- Iron core of a current transformer that feeds a breaker's trip electronics from a 2000 A, 50 Hz busbar.
- Winding on it: 5,000 turns of 0.4 mm wire, about 40 Ω; it delivers 0.4 A at 24 V.
- The winding needs 7.5 mm on every side of the two long limbs, and 0.5 mm round the short ones.
- All sizes are centred on the bar. Inside the core stands an insulating sleeve, 84.4 x 24.4 mm outside. Around it is a case, 101.5 x 71 mm inside.
- Along the bar, 27.5 mm are free for core and winding together.
- Everything is cast in resin afterwards.
- Needed: 12,000 a year.

I start from the room the winding leaves. In height, 12.2 + 7.5 mm inside and 35.5 − 7.5 mm outside leave 19.7 to 28 mm from the centre; the limb takes 20.5 to 27. In width it takes 43 to 49.5 mm. That gives a ring of 99 x 54 mm with limbs of 6.5 mm all round. Along the bar it is 9 mm wide, 24 with the winding.

The section is 9 × 6.5 = 58.5 mm². The winding must make 24 V plus 0.4 × 40 = 16 V for itself, so the flux density is 40/(4.44 × 50 × 5,000 × 58.5×10⁻⁶) ≈ 0.6 T. That is well below saturation.

The core is wound from 0.35 mm electrical steel strip. The flux then follows the strip and meets no joint, and little strip is wasted. Resin holds the layers. The corners are rounded, 8 mm outside and 1.5 inside, and an epoxy coat parts the steel from the wire.

The part in build123d (millimetres):

```python
"""Sensor core."""

from functools import cache
from build123d import *

SENSOR_X = (246, 281)
CORE_X = (SENSOR_X[0] + 16.5, SENSOR_X[1] - 9.5)
CORE = (99, 54)
CORE_LIMB = 6.5
CUT = Mode.SUBTRACT


def frame_ring(x, outside, limb, r):
    """A rectangular ring round a bar."""
    with BuildPart() as ring:
        with BuildSketch(Plane.YZ.offset(x[0])):
            RectangleRounded(*outside, r)
            RectangleRounded(*[size - 2 * limb for size in outside], r - limb, mode=CUT)
        extrude(amount=x[1] - x[0])
    return ring.part


@cache
def make_sensor_core():
    return frame_ring(CORE_X, CORE, CORE_LIMB, 8)


result = make_sensor_core()
```
